A track bed comes in two welded sections, and each end needs a face that closes both beams and bolts to whatever follows: the other section or an end plate. Measure from the floor and the track's middle.

- Beams: 140 wide, centred at ±380, from 110 to 290 mm high, with closed tube walls all round.
- Rail bars pass over the top at 290.
- End plate: M20 bolts at ±380, heights 135 and 240; M16 bolts at ±475, heights 88 and 160.
- A rack's support runs past outside the left beam, from 213 mm up.

The rail seats of both sections must line up again each time the bed is assembled. At the ends, buffers 449 mm up pass on 12.8 kN of thrust. Make 240 a year, all alike.

No nut can be reached inside a closed beam. So the flange has ears outside the beams for M16 through bolts, and M20 threads on the beams' centre lines for the end plate. Twenty millimetres of S235 gives those threads one diameter of depth.

The ears stop at 190 mm, 23 mm below the rack's support. Above 150 mm the middle is cut away, because nothing bolts there. The plate stands 5 mm past each beam's inner side for the weld.

Two 16 mm reamed holes at ±270, 128 mm up, take dowels that line up the sections; clearance bolts alone would let them shift. The outline is laser-cut with 10 mm corners and broken edges. Facing, drilling and reaming wait until the section is welded and relieved, since welding would pull them out of true. Only a 10 mm vent for each beam is cut with the outline, in the middle of its upper M20 hole: at 600 °C, air sealed in a beam would press on the walls and welds with about 2 bar. The thread's 17.5 mm core hole later takes the vent away.

CAD program (build123d, mm):

```python
"""Section flange. Closes both beams; its ears bolt to the next section or to an end plate. Y is the height above the floor."""

from build123d import *

EDGE_BREAK = 0.5
END_W = 1000
SIDES = (1, -1)  # right, left
BEAM_W = 140
BEAM_H = 180
BEAM_X, BEAM_Z = 380, 110  # centre line and underside
BEAM_OUT, BEAM_IN, BEAM_TOP = BEAM_X + BEAM_W / 2, BEAM_X - BEAM_W / 2, BEAM_Z + BEAM_H
FLANGE_T, FLANGE_Z, FLANGE_BAR, FLANGE_LIP, EAR_TOP = 20, 60, 150, 5, 190  # section flange, faced after welding
JOINT_PIN_X, JOINT_PIN_Z, JOINT_PIN_D = 270, 128, 16  # two dowels line up one section's seats with the next one's
END_BOLT_Z = (135, 240)  # M20, on the beams' centre lines
EAR_BOLT_X, EAR_BOLT_Z = 475, (88, 160)  # M16
CLEAR = {4: 4.5, 5: 5.5, 6: 6.6, 8: 9, 10: 11, 12: 13.5, 16: 17.5, 20: 22, 24: 26}


def outline_edges(plate):
    """The edges round both faces of a plate that lies flat."""
    return [edge for face in plate.faces().filter_by(Plane.XY) for edge in face.outer_wire().edges()]


END_BOLTS = [(side * BEAM_X, z) for side in SIDES for z in END_BOLT_Z]
EAR_BOLTS = [(side * EAR_BOLT_X, z) for side in SIDES for z in EAR_BOLT_Z]
JOINT_PINS = [(side * JOINT_PIN_X, JOINT_PIN_Z) for side in SIDES]


def flange_blank():
    half = [(END_W / 2, FLANGE_Z), (END_W / 2, EAR_TOP), (BEAM_OUT, EAR_TOP), (BEAM_OUT, BEAM_TOP), (BEAM_IN - FLANGE_LIP, BEAM_TOP), (BEAM_IN - FLANGE_LIP, FLANGE_BAR)]
    with BuildSketch() as blank:
        Polygon(*half, *[(-x, z) for x, z in half[::-1]], align=None)
        fillet(blank.vertices(), 10)
    return blank.sketch


with BuildPart() as flange:
    extrude(flange_blank(), amount=FLANGE_T)
    chamfer(outline_edges(flange), EDGE_BREAK)
    for diameter, points in ((CLEAR[16], EAR_BOLTS), (20, END_BOLTS), (JOINT_PIN_D, JOINT_PINS)):  # plain, M20, H7
        with Locations(*points):
            Hole(diameter / 2)

result = flange.part
```
